- Closes a 10 mm ball on the end of a toy's wire tail and keeps the wire from pulling out.
- Datum: the flat seam of the ball's other half, at its axis. That half is 9.8 mm across there; the sphere's centre lies 0.9 mm below the seam.
- On the axis the other half has a blind bore, 2.2 mm ± 0.035 mm and 4.2 mm deep, in ABS. Its mouth is countersunk to 2.4 mm.
- The wire is 0.6 mm thick. It ends in a flat loop, 3.2 mm inside and 4.4 mm outside, centred on the axis, with a kink that stays within 3.3 mm of it. The wire then leaves straight to one side.
- Closed by the builder, without glue. Must resist shaking and a tug.
- Yearly need: 20,000.

The dome has to complete the sphere, so the free choices are how it grips and where the wire lies. I mould it in ABS, gated at the pole.

The grip is a peg, 2.05 mm thick and 3.6 mm long, which stops 0.6 mm short of the bottom of the bore. A plain peg would be loose or too tight as bores vary by 0.035 mm. Six ribs, 0.35 mm wide, stand out to 2.3 mm across and crush in the 2.2 mm bore. The tip is chamfered to start it, and the bore's countersunk mouth then leads in the ribs.

The wire lies in a recess 6.6 mm across and 0.7 mm deep, so loop and kink fit with 0.1 mm to spare in depth. A 3.0 mm collar at the root of the peg fills the loop, and a tug on the wire bears on the collar and not on the seam. A groove 1 mm wide lets the wire out at the side.

CAD program (build123d, mm):

```python
"""Tail ball cap. The origin is the sphere's centre, 0.9 mm below the seam; the peg points to -Z, and the wire leaves toward -Y."""

from build123d import *

PRESS, SLIP, CRUSH_W = 0.1, 0.15, 0.35  # interference over crush ribs, play between the ribs, and their width
LEAD_IN = 0.3
DOWN = (Align.CENTER, Align.CENTER, Align.MAX)
WIRE_D = 0.6
LOOP_R = 1.9
BALL_D = 10
BALL_SEAM = 0.9
BALL_ROOM_D = 6.6
SOCKET_BORE = 2.2
BALL_PEG_H = 3.6
PEG_RIBS = 6
LOOP_ROOM = 0.7
WIRE_GROOVE = 1


def crush_ribs(bore, count, interference):
    """The section of the ribs on a peg: they flatten in the bore, and take up the mouldings' scatter."""
    with BuildSketch() as ribs:
        with PolarLocations(bore / 2, count):
            Rectangle(bore / 2, CRUSH_W)
        Circle((bore + interference) / 2, mode=Mode.INTERSECT)
    return ribs.sketch


def loop_room():
    """The recess in the cap for the tail's loop, and the groove that the wire leaves by."""
    with BuildPart() as room:
        with BuildSketch(Plane.XY.offset(BALL_SEAM)):
            Circle(BALL_ROOM_D / 2)
            Rectangle(WIRE_GROOVE, BALL_D / 2 + 0.5, align=(Align.CENTER, Align.MAX))
        extrude(amount=LOOP_ROOM, taper=4)
    return room.part


with BuildPart() as cap:
    with BuildSketch(Plane.XZ):
        Circle(BALL_D / 2)
        with Locations((0, BALL_SEAM)):
            Rectangle(BALL_D, BALL_D, align=(Align.MIN, Align.MIN), mode=Mode.INTERSECT)
    revolve(axis=Axis.Z)
    add(loop_room(), mode=Mode.SUBTRACT)
    with Locations((0, 0, BALL_SEAM + LOOP_ROOM)):
        Cylinder(LOOP_R - WIRE_D / 2 - 0.1, LOOP_ROOM, align=DOWN)
        Cylinder((SOCKET_BORE - SLIP) / 2, LOOP_ROOM + BALL_PEG_H, align=DOWN)
    chamfer(cap.edges().sort_by(Axis.Z)[0], LEAD_IN)
    with BuildSketch(Plane.XY.offset(BALL_SEAM)):
        add(crush_ribs(SOCKET_BORE, PEG_RIBS, PRESS))
    extrude(amount=LEAD_IN - BALL_PEG_H)

result = cap.part
```
